The tilting camera of a toy quadcopter sits in a ball of 19 mm. You have the rear half; the front half holds the camera.

Datum: ball centre; z along the lens, y up, x to the craft's left, in mm. The halves meet at z 0. The front has posts for two 1.4 × 5 thread-forming screws at x ±5.4, y 0, which come from behind and need 3.6 mm of their length in it.

The ball turns about x in two fixed eyes of 3.2 bore, between 10.4 and 12.6 each side. An O-ring in the right eye needs a 3.0 shaft. On the left eye a fixed lug reaches in to x 9.6, between radii 2.1 and 3.4, 44° wide. It must stop the ball after 90° of travel, centred on the side away from the lens, against 0.05 N m.

The camera's flex, 3.9 wide, leaves at the back. Seen from the ball, it wanders from 37° above the rear axis to 53° below.

Annual quantity: 100,000.

The pivots are moulded with the ball, half on each side of the joint, so no pins are needed and the mould opens straight along z. The material is ABS, with a 1.0 mm wall.

Each side has a 7 mm boss out to x 10.3, 0.1 mm short of the eye's face, and a 3.0 mm trunnion out to 12.5.

The left boss carries the stop: a notch 134° wide, the lug's 44° plus 90° of travel, centred straight back. It starts at radius 1.9, which clears the lug by 0.2 mm. At 0.05 N m its end takes 50 / 2.75 = 18 N on 1.3 × 0.7 mm, or 20 MPa. That is high for so small a face, but below what ABS yields at.

A slot 4.4 mm wide runs from y 6.3 down to −8.0. On the ball's outside its lower edge lies 57° below the rear axis, since 8.0 / 9.5 = sin 57°, and the flex goes to 53°. At full tilt the edge is therefore 0.7 mm beyond the middle of the flex. A slot that ends at y −7.2 clears the flex on the ball's inside, but has its outer edge at only 49°: the flex leans on that edge at full tilt, which bends it aside by about 0.6 mm and chafes it each time.

Two 4.8 mm posts hold the screw heads in wells, seated 1.4 mm behind the joint, which leaves the 3.6 mm for the front half.

The model, in build123d:

```python
"""Ball back. Its slot lets the camera's flex out."""

import math
from build123d import *

WALL = 1.0
DRAFT = 0.7  # degrees, on ribs, posts and bores
CLEAR_D = 1.6
COUNTERBORE_D = 2.9
BOSS_D = 4.8
PLAY = 0.2
BALL_D = 19
CAMERA_TILT = 90
CHEEK_D, CHEEK_X, TRUNNION_D = 7, 10.3, 3
STOP_IN = 2.1
STOP_ANGLE = 44
FLEX_W, FLEX_SLOT = 4.4, (48, -70)  # the slot's width, and its ends in degrees from the rear axis, on the ball's inside
BALL_SCREW_X, BALL_SEAT = 5.4, 1.4
YOKE_OUT = 12.6
sin = lambda degrees: math.sin(math.radians(degrees))
cos = lambda degrees: math.cos(math.radians(degrees))
tan = lambda degrees: math.tan(math.radians(degrees))
paired = lambda points: [(side * x, *rest) for x, *rest in points for side in (1, -1)]


def pin(at, d, root, tip, draft=DRAFT):
    """An upright post or core pin: d across at its tip, and thicker toward its root."""
    return Solid.make_cone(d / 2, d / 2 + abs(tip - root) * tan(draft), abs(tip - root), Plane((*at, tip), z_dir=(0, 0, root - tip)))


def bore(at, d, start, end):
    """An upright cylinder."""
    return Solid.make_cylinder(d / 2, abs(end - start), Plane((*at, min(start, end))))


def screw_way(at, seat, depth, length=2.5, d=CLEAR_D):
    """Counterbore below the seat and clearance hole above it."""
    return pin(at, COUNTERBORE_D, seat - depth, seat) + bore(at, d, seat, seat + length)


def ball_half(side):
    """A solid half ball with half of each cheek and trunnion, on that side of z = 0."""
    with BuildPart() as half:
        Sphere(BALL_D / 2, rotation=(0, 0, -90))
        Cylinder(CHEEK_D / 2, 2 * CHEEK_X, rotation=(0, 90, 0))
        Cylinder(TRUNNION_D / 2, 2 * YOKE_OUT - 0.2, rotation=(0, 90, 0))
        chamfer(half.edges().filter_by(GeomType.CIRCLE).filter_by(lambda e: abs(e.center().X) > YOKE_OUT - 0.3), 0.3)
        split(bisect_by=Plane.XY, keep=Keep.TOP if side > 0 else Keep.BOTTOM)
    return half.part


def ball_room(inset=WALL):
    return Solid.make_sphere(BALL_D / 2 - inset).rotate(Axis.Z, -90)


def sector(middle, angle, inner, outer):
    """Part of a ring, so many degrees wide."""
    with BuildSketch() as made:
        Polygon((0, 0), *[(2 * outer * cos(middle + k * angle / 2), 2 * outer * sin(middle + k * angle / 2)) for k in (-1, 0, 1)], align=None)
        Circle(outer, mode=Mode.INTERSECT)
        Circle(inner, mode=Mode.SUBTRACT)
    return made.sketch


def flex_slot():
    low, high = ((BALL_D / 2 - WALL) * sin(angle) for angle in sorted(FLEX_SLOT))
    return Solid.make_box(FLEX_W, high - low, BALL_D / 2, Plane((-FLEX_W / 2, low, -BALL_D / 2 - 1)))


with BuildPart() as inner:
    for at in paired([(BALL_SCREW_X, 0)]):
        add(pin(at, BOSS_D, -BALL_D / 2, 0))
    add(ball_room(WALL / 2), mode=Mode.INTERSECT)
with BuildPart() as notch:
    with BuildSketch(Plane.YZ.offset(CHEEK_X - 1)):
        add(sector(-90, CAMERA_TILT + STOP_ANGLE, STOP_IN - PLAY, CHEEK_D))
    extrude(amount=1.5, dir=(1, 0, 0))
with BuildPart() as back:
    add(ball_half(-1))
    add(ball_room(), mode=Mode.SUBTRACT)
    add(inner.part)
    add([notch.part, flex_slot()], mode=Mode.SUBTRACT)
    add([screw_way(at, -BALL_SEAT, 8) for at in paired([(BALL_SCREW_X, 0)])], mode=Mode.SUBTRACT)

result = back.part
```
